- Leads solvent vapour and steam from a water bath to a fan at the rear panel, and holds the fan. Condensate must run back to the bath.
- Datum: the middle of the port on the tank's outer wall. The port is 60 mm wide and 26 mm high.
- Two M4 weld studs, 12 mm long, at 40 mm left and right; their collars are 5.5 mm across and 0.8 mm high.
- Rear panel: inner face 161.5 mm from the tank.
- Fan: 60 × 60 × 25 mm, bore 57 mm, holes on a 50 mm square. Its axis is 19 mm above the port's middle and its outlet face 2 mm short of the panel. Three 1.4 mm leads leave the middle of its right side, seen from the tank, 8 mm from the outlet face.
- Four M4 screws come through panel and fan and reach 5.5 mm past the fan.
- Joints: 3 mm sponge gaskets that work at 2 mm; the one at the panel is 70 mm square.
- Room: a wall's lower edge is 44 mm above the port's middle, 71 to 81 mm from the tank.
- 200 a year.

The passage changes from a flat port to a round mouth, climbs 19 mm and must close round a fan. As one sintered PA12 piece it needs no tool and has no seams; an epoxy coat closes the pores.

Walls are 1.6 mm. The passage grows evenly, so it clears the wall above by over 7 mm. Its floor rises 3.5 mm toward the fan, so condensate runs back on a level bench.

The fan lies in a pocket with 0.3 mm of play a side. Four 11 mm bosses behind it take heat-set inserts for the screws. The leads slide in with the fan, through a side slot 4.5 mm wide, open toward the panel through flange and lip; side by side the three take 4.2 mm. On the way to a closed hole they would lie between fan and pocket, 1.4 mm thick in 0.6 mm at most. Once the fan is in, the slot is potted flush with the flange's face, so that the gasket seals across it.

Hard stops set both gaskets, whatever the tightening. Two 2 mm pads land on the tank, bored 6.2 mm to clear the stud collars. A 2 mm lip round the 76 mm rear flange lands on the panel, with the gasket inside it.

The part in build123d (millimetres):

```python
"""Duct. From its flange at z = 0, 2 mm off the tank's wall, to the rear panel, closed round the fan, so that one gasket seals it; y is up."""

from build123d import *

DEPTH = 450
BACK = DEPTH / 2
BATH_Y = -60
TANK_W = 242
TANK_T = 1
PORT, PORT_Z, PORT_STUDS = (60, 26), 188, 40  # vapour port in the rear wall, lower than the fan so that the duct drains into the bath
SHEET_T = 1.5
FIT = 0.5
REAR_Y = BACK - SHEET_T
FAN_Z, FAN_S, FAN_T, FAN_SCREWS, FAN_BORE = 207, 60, 25, 50, 57
DUCT_T, DUCT_FLANGE, DUCT_BOSS = 1.6, (98, 42, 4), (11, 10)  # a boss, across and long, holds each of the fan's inserts
FAN_PLAY, FAN_LEAD, DUCT_INSERT_DEPTH = 0.3, (4.5, 8), 8  # the fan lies in a pocket of the duct; its leads are potted in a slot, open toward the panel
FAN_GASKET = (70, 70, 7)
FAN_FLANGE, FAN_FLANGE_T, FAN_LIP = (76, 76, 10), 4, 2  # the lip lands on the panel and sets the gasket's squeeze
DUCT_STOP = (9.5, 2)
CLEAR_M4 = 4.5
INSERT_M4 = 5
DOWN = (Align.CENTER, Align.CENTER, Align.MAX)
SIDES = (-1, 1)


def corners(x, y, about=(0, 0)):
    """Four places, x and y to each side of a point."""
    return [(about[0] + i * x, about[1] + j * y) for i in SIDES for j in SIDES]


def grown(size, by):
    """Length, width and corner radius of a rounded rectangle, moved out all round."""
    return size[0] + 2 * by, size[1] + 2 * by, size[2] + by


def facing(at, way, x_dir=None):
    """A place whose z axis points the given way."""
    return Plane(at, x_dir=x_dir, z_dir=way).location


FAN_HOLES = corners(FAN_SCREWS / 2, FAN_SCREWS / 2)


def holes(*sets):
    """Round holes, from pairs of a diameter and its places."""
    with BuildSketch() as pattern:
        for d, places in sets:
            with Locations(*places):
                Circle(d / 2)
    return pattern.sketch


TANK_SIDE = TANK_W / 2 + TANK_T
DUCT_Y = BATH_Y + TANK_SIDE + DUCT_STOP[1]
DUCT_L = REAR_Y - FAN_LIP - FAN_T - DUCT_Y


def port_flange(stud_hole):
    with BuildSketch() as flange:
        RectangleRounded(*DUCT_FLANGE[:2], 5)
        RectangleRounded(*PORT, 8, mode=Mode.SUBTRACT)
        add(holes((stud_hole, [(side * PORT_STUDS, 0) for side in SIDES])), mode=Mode.SUBTRACT)
    return flange.sketch


def fan_flange():
    """Its gasket lies under z = 0, inside the lip."""
    with BuildPart() as flange:
        with BuildSketch():
            RectangleRounded(*FAN_FLANGE)
        extrude(amount=FAN_FLANGE_T)
        with BuildSketch():
            RectangleRounded(*FAN_FLANGE)
            RectangleRounded(*grown(FAN_GASKET, FIT), mode=Mode.SUBTRACT)
        extrude(amount=-FAN_LIP)
    return flange.part


drop, boss = FAN_Z - PORT_Z, DUCT_L - DUCT_BOSS[1]
bore, pocket = (FAN_BORE, FAN_BORE, FAN_BORE / 2 - 1), grown((FAN_S, FAN_S, 4), FAN_PLAY)
mouth = facing((0, drop, DUCT_L + FAN_T), (0, 0, -1), (1, 0, 0))
with BuildPart() as duct:
    for grow, mode in ((DUCT_T, Mode.ADD), (0, Mode.SUBTRACT)):
        with BuildSketch(Plane.XY.offset(DUCT_FLANGE[2])):
            RectangleRounded(PORT[0] + 2 * grow, PORT[1] + 2 * grow, 8 + grow)
        with BuildSketch(Plane.XY.offset(boss)):
            with Locations((0, drop)):
                RectangleRounded(*grown(bore, grow))
        loft(mode=mode)
    extrude(port_flange(CLEAR_M4), amount=DUCT_FLANGE[2])
    with Locations(*[(side * PORT_STUDS, 0) for side in SIDES]):
        Cylinder(DUCT_STOP[0] / 2, DUCT_STOP[1], align=DOWN)
        Cylinder(3.1, DUCT_STOP[1], align=DOWN, mode=Mode.SUBTRACT)  # clears the stud's flange
    with BuildSketch(Plane.XY.offset(boss)):
        with Locations((0, drop)):
            RectangleRounded(*grown(bore, DUCT_T))
            add(holes((DUCT_BOSS[0], FAN_HOLES)))
    extrude(amount=DUCT_BOSS[1])
    with BuildSketch(Plane(mouth)):
        RectangleRounded(*grown(pocket, DUCT_T))
    extrude(amount=FAN_T + DUCT_T)
    add(mouth * fan_flange())
    for size, depth in ((pocket, FAN_T), (bore, FAN_T + DUCT_BOSS[1])):
        with BuildSketch(Plane(mouth)):
            RectangleRounded(*size)
        extrude(amount=depth, mode=Mode.SUBTRACT)
    with Locations(*[(x, drop + y, DUCT_L) for x, y in FAN_HOLES]):
        Cylinder(INSERT_M4 / 2, DUCT_INSERT_DEPTH, align=DOWN, mode=Mode.SUBTRACT)
    with BuildSketch(Plane(mouth * facing((0, 0, 0), (-1, 0, 0), (0, 0, 1)))):
        SlotCenterToCenter(2 * FAN_LEAD[1], FAN_LEAD[0])  # half of it lies beyond the flange's face, so that it runs out through the lip
    extrude(amount=FAN_S, mode=Mode.SUBTRACT)

result = duct.part
```
